To set the tooth contact of a hypoid pinion, its pair of angular ball bearings must be moved along the axis by up to 0.2 mm either way, in steps of 0.02 mm, about a nominal gap of 0.5 mm. The piece that does this lies in oil or grease at the bottom of a 35 mm H7 bore, between the housing's shoulder and the standing outer ring of a 15 × 35 × 11 bearing, whose turning inner ring is about 21.5 mm across. It passes up to 4.5 kN of thrust, and each robot has three such places, so 6,000 a year are needed. In two of them the bearings stand together and move as one. In the third, J4's, they stand either side of a web in the housing and the piece lies under one of them alone, so the spacer between their inner rings must be made longer or shorter by as much as the piece, or the preload is spoilt.

The thrust only squeezes the piece, so a flat ring is enough and its thickness is all that matters. Rolled stainless shim stock comes close to that thickness, but in this range it is sold in steps of 0.05 to 0.1 mm, not 0.02. The rings, from 0.3 to 0.7 mm with 0.5 as the nominal, are therefore laser cut from the next thicker stock and tumbled, since a burr would falsify the setting. Then they are lapped on both faces to their step, and each is measured before it is fitted.

The outside is 34.6 mm, so that the ring drops to the bottom of the 35 mm bore without catching. The hole is 28 mm, well clear of the turning inner ring. The remaining land bears 4,500 / (π/4 × (34.6² − 28²)) = 14 MPa, far too little to crush the steel and change the setting.

The part in build123d (millimetres):

```python
"""Shim."""

import math
from typing import NamedTuple
from build123d import *

PX = (1, 0, 0)
PY = (0, 1, 0)
NY = (0, -1, 0)
PZ = (0, 0, 1)
PITCH = {2.5: 0.45, 3: 0.5, 4: 0.7, 5: 0.8, 6: 1, 8: 1.25, 10: 1.5, 12: 1, 15: 1, 16: 2, 25: 1.5, 36: 1.5}  # M12, M15, M25 and M36 are fine threads
TAP_DRILL = {3: 2.5, 4: 3.3, 5: 4.2, 6: 5, 8: 6.8, 10: 8.5, 12: 11, 16: 14, 25: 23.5}
LEAD_IN = 0.5
DRILL_POINT = 140
BEND_K = 0.38
SLOT_PLAY = 1  # a dowel in a slot has so much room toward each end
SHIM_T = 0.5  # shims come from 0.3 to 0.7 in steps of 0.02, and are chosen for the tooth contact and backlash of each gear pair


def plane_at(at, out):
    """A plane that looks along out. Its first axis is Y if it looks along X, else X."""
    out = Vector(out).normalized()
    first = Vector(PY if abs(out.X) > 0.9 else PX)
    return Plane(Vector(at), first - out * first.dot(out), out)


def outline(points, r=0):
    """A closed wire through (x, y) or (x, y, corner radius)."""
    corners = []
    for before, p, after in zip([points[-1], *points], points, [*points[1:], points[0]]):
        here, radius = Vector(p[:2]), p[2] if len(p) > 2 else r
        a, b = (Vector(before[:2]) - here).normalized(), (Vector(after[:2]) - here).normalized()
        half = math.radians(a.get_angle(b)) / 2
        corners.append([here + a * (radius / math.tan(half)), here + (a + b).normalized() * (radius / math.sin(half) - radius), here + b * (radius / math.tan(half))] if radius else [here])
    edges = []
    for corner, following in zip(corners, [*corners[1:], corners[0]]):
        if len(corner) > 1:
            edges.append(Edge.make_three_point_arc(*corner))
        if (corner[-1] - following[0]).length > 1e-6:
            edges.append(Edge.make_line(corner[-1], following[0]))
    return Wire(edges)


def oblong(x0, x1, y0, y1, r=0):
    return [(x0, y0, r), (x1, y0, r), (x1, y1, r), (x0, y1, r)]


def stack(plane, sections, r=0, smooth=False):
    """A loft through (height, outline) on a plane; with r, all its edges are rounded."""
    solid = Solid.make_loft([plane.offset(h) * outline(points) for h, points in sections], not smooth)
    return solid.fillet(r, solid.edges()) if r else solid


def prism(plane, points, start, end):
    return Solid.extrude(plane.offset(start) * Face(outline(points)), plane.z_dir * (end - start))


def chamfered(profile):
    """A lathe profile of (r, z) or (r, z, chamfer), as plain points."""
    points = []
    for before, p, after in zip([profile[-1], *profile], profile, [*profile[1:], profile[0]]):
        here = Vector(p[:2])
        points += [tuple(here + (Vector(q[:2]) - here).normalized() * p[2])[:2] for q in (before, after)] if len(p) > 2 else [p]
    return points


def turned(profile, at=(0, 0, 0), out=PZ):
    """A profile of (r, z) or (r, z, chamfer), revolved about out."""
    return plane_at(at, out) * Solid.revolve(Plane.XZ * Face(outline(chamfered(profile))), 360, Axis.Z)


def tube(bore, d, z0, z1, edge=0):
    """The profile of a plain ring, or of a rod if bore is 0."""
    c = (edge,) if edge else ()
    return [(bore / 2, z0, *(c if bore else ())), (d / 2, z0, *c), (d / 2, z1, *c), (bore / 2, z1, *(c if bore else ()))]


def tap_drill(m, depth):
    """Diameter and full depth of the hole under a thread."""
    return TAP_DRILL[m], depth + 2 * PITCH[m]


def cutter(cut):
    """The room that a machined feature takes."""
    top, point = cut.over + 0.01, math.tan(math.radians(90 - DRILL_POINT / 2))
    if cut.kind in ("face", "pad"):
        w, h, r = cut.d or (2000, 2000, 0)
        return prism(plane_at(cut.at, cut.out), oblong(-w / 2, w / 2, -h / 2, h / 2, r), 0, cut.over)
    if cut.kind == "slot":
        run, r = Vector(cut.d[0]) - Vector(cut.at), cut.d[1]
        return prism(Plane(cut.at, run, cut.out), oblong(-r, run.length + r, -r, r, r), 0, cut.over)
    if cut.kind == "dowel slot":
        levels = [(z, cut.d[0] / 2 + flare) for z, flare in ((-cut.depth, 0), (-LEAD_IN, 0), (top, LEAD_IN + top))]
        return stack(Plane(cut.at, cut.d[1], cut.out), [(z, oblong(-r - SLOT_PLAY, r + SLOT_PLAY, -r, r, r)) for z, r in levels])
    if cut.kind in ("spigot", "groove"):
        return turned(tube(*cut.d, 0, top), cut.at, cut.out)
    r = cut.d / 2
    if cut.kind == "tap":
        d, deep = tap_drill(cut.d, cut.depth)
        side = [(r, top), (r, -cut.depth), (d / 2, -cut.depth), (d / 2, -deep), (0, -deep - d / 2 * point)]
    else:
        side = {**dict.fromkeys(("pocket", "bore", "thread"), [(r, top), (r, -cut.depth), (0, -cut.depth)]),
                "seat": [(r + LEAD_IN + top, top), (r, -LEAD_IN), (r, -cut.depth), (0, -cut.depth)],
                "hole": [(r, top), (r, -cut.depth), (0, -cut.depth - r * point)],
                "ream": [(r, top), (r, -cut.depth), (r - 0.1, -cut.depth), (r - 0.1, -cut.depth - 1), (0, -cut.depth - 1 - r * point)],
                "sink": [(r + top, top), (0, -r)]}[cut.kind]
    return turned([(0, top), *side], cut.at, cut.out)


def machine(cuts):
    """Takes a list of machined features from the piece that is being built."""
    for cut in cuts:
        if cut.kind in ("face", "pad", "slot", "spigot", "groove"):
            add(cutter(cut), mode=Mode.SUBTRACT)
    for kinds in (("pocket",), ("thread",), ("seat", "bore", "sink"), ("hole", "tap", "ream", "dowel slot")):
        if cutters := [cutter(cut) for cut in cuts if cut.kind in kinds]:
            add(cutters, mode=Mode.SUBTRACT)


class Sheet(NamedTuple):
    """A flat blank with holes (x, y, d), windows, and bends (x, angle) across it; a positive angle folds up."""
    t: float
    edge: object
    holes: tuple = ()
    windows: tuple = ()
    bends: tuple = ()
    radius: float = 0

    def blank(self):
        circle = lambda x, y, d: Pos(x, y) * Wire.make_circle(d / 2)
        rim = outline(self.edge) if isinstance(self.edge, list) else circle(0, 0, self.edge)
        return Face(rim, [circle(*h) for h in self.holes] + [outline(w) for w in self.windows])

    def zone(self, angle):
        return math.radians(abs(angle)) * (self.radius + BEND_K * self.t)

    def place(self, x):
        """Where the leg that holds x of the blank lies after bending."""
        place = Location()
        for line, angle in self.bends:
            if line < x:
                half, pivot = self.zone(angle) / 2, self.t + self.radius if angle > 0 else -self.radius
                place *= Pos(line - half, 0, pivot) * Rot(0, -angle, 0) * Pos(-line - half, 0, -pivot)
        return place


def fold(sheet):
    """Adds the blank, leg by leg and bend by bend, to the piece that is being built."""
    flat, start = Solid.extrude(sheet.blank(), (0, 0, sheet.t)), -1000
    for line, angle in [*sheet.bends, (1000, 0)]:
        end = line - sheet.zone(angle) / 2
        leg = (flat & prism(Plane.XY, oblong(start, end, -1000, 1000), -1, sheet.t + 1)) if sheet.bends else flat
        add(sheet.place(end) * leg)
        if angle:
            pivot = Axis((end, 0, sheet.t + sheet.radius if angle > 0 else -sheet.radius), NY if angle > 0 else PY)
            add([sheet.place(end) * Solid.revolve(f, abs(angle), pivot) for f in leg.faces().filter_by(Axis.X).group_by(Axis.X)[-1]])
        start = 2 * line - end


B7202 = (15, 35, 11)
SHIM = Sheet(SHIM_T, B7202[1] - 0.4, [(0, 0, 28)])
sheet = SHIM
cuts = ()

with BuildPart() as piece:
    fold(sheet)
    machine(cuts)

result = piece.part
```
